The slowest compound gear in a steering servo needs its large wheel, which receives the drive and passes up to 0.41 N m to the pinion fixed in it. Heights are from the wheel's underside. The driver has 10 teeth of module 0.4 at 20°, shifted by +0.4; it stands 9 mm away, its teeth end at 2.0 mm, and the step is 3.5:1. On the other side, 10.75 mm away, rises the output shaft, 6.6 mm thick, with a 17.1 mm wheel whose top is at -0.35 mm. The case's ceiling is at 2.45 mm. The pinion to be joined has 10 teeth of module 0.5, shifted by +0.4, turned down to 5.4 mm over a 2 mm stub. It turns at some 460 rpm in grease, reversing constantly. Make 1,500 a year.

There are 35 teeth for the 3.5:1 step. Shifting them by -0.4 balances the driver's shift at 9 mm centres, and also brings the tip circle down to 14.48 mm. That matters on the far side, where the output shaft is only 0.21 mm from the tips.

Between the wheel below and the ceiling there is room for a plain flat disc. It is 2 mm thick, as long as the pinion's stub. The tooth force is 0.408 / 0.007 = 58 N, or 73 MPa over the face before the tooth-form factor.

A smooth press fit would depend on friction through every reversal. The hole is toothed instead, to the stub's own form and 0.02 mm tight, with 0.1 mm of room at the stub's roots so that it seats on tips and flanks.

The blank is turned from 16MnCr5, the hole broached, the teeth hobbed and case-hardened.

CAD program (CadQuery, mm):

```python
"""Third wheel."""

import math
import cadquery as cq


class Teeth:
    def __init__(self, module, count, shift, thinned, angle=20):
        self.module = module
        self.count = count
        self.shift = shift
        self.thinned = thinned  # half the mesh's backlash
        self.angle = angle

    @property
    def tip_d(self):
        return self.module * (self.count + 2 + 2 * self.shift)

    @property
    def root_d(self):
        return self.module * (self.count - 2.5 + 2 * self.shift)


SHIFT = 0.4
THIRD_WHEEL = Teeth(0.4, 35, -SHIFT, 0.024 / 2)
THIRD_PINION = Teeth(0.5, 10, SHIFT, 0.02 / 2)
STUB_PRESS, STUB_ROOT_ROOM = 0.02, 0.2
THIRD_FACE = 2
THIRD_STUB_D = 5.4


def polar(radius, angle):
    return radius * math.cos(angle), radius * math.sin(angle)


def flank(teeth, d, thinned):
    """Half the angle that an involute tooth takes up at diameter d."""
    pressure = math.radians(teeth.angle)
    pitch_d = teeth.module * teeth.count
    there = math.acos(min(1, pitch_d * math.cos(pressure) / d))
    thick = teeth.module * (math.pi / 2 + 2 * teeth.shift * math.tan(pressure)) - thinned
    return thick / pitch_d + math.tan(pressure) - pressure - math.tan(there) + there


def teeth_outline(teeth, tip_d=None, root_d=None, thinner=0):
    """Spur teeth with rounded roots, the first on +x."""
    tip_d, root_d, pitch = tip_d or teeth.tip_d, root_d or teeth.root_d, 2 * math.pi / teeth.count
    foot_d = root_d + 0.4 * teeth.module
    start_d = max(foot_d, teeth.module * teeth.count * math.cos(math.radians(teeth.angle)))
    rise = [(d / 2, flank(teeth, d, teeth.thinned + thinner)) for d in (start_d, (start_d + tip_d) / 2, tip_d)]
    (start_r, start), (middle_r, middle), (tip_r, tip) = rise

    outline = cq.Workplane("XY").moveTo(*polar(foot_d / 2, -start))
    for k in range(teeth.count):
        turn = k * pitch
        if start_d > foot_d:
            outline = outline.lineTo(*polar(start_r, turn - start))
        outline = (
            outline
            .threePointArc(polar(middle_r, turn - middle), polar(tip_r, turn - tip))
            .threePointArc(polar(tip_r, turn), polar(tip_r, turn + tip))
            .threePointArc(polar(middle_r, turn + middle), polar(start_r, turn + start))
        )
        if start_d > foot_d:
            outline = outline.lineTo(*polar(foot_d / 2, turn + start))
        outline = outline.threePointArc(
            polar(root_d / 2, turn + pitch / 2), polar(foot_d / 2, turn + pitch - start)
        )
    return outline.close()


def toothed_hole(pinion, stub_d):
    return teeth_outline(pinion, stub_d - STUB_PRESS, pinion.root_d + STUB_ROOT_ROOM, STUB_PRESS)


wheel = teeth_outline(THIRD_WHEEL).extrude(THIRD_FACE)
wheel = wheel.cut(toothed_hole(THIRD_PINION, THIRD_STUB_D).extrude(THIRD_FACE))

result = wheel
```
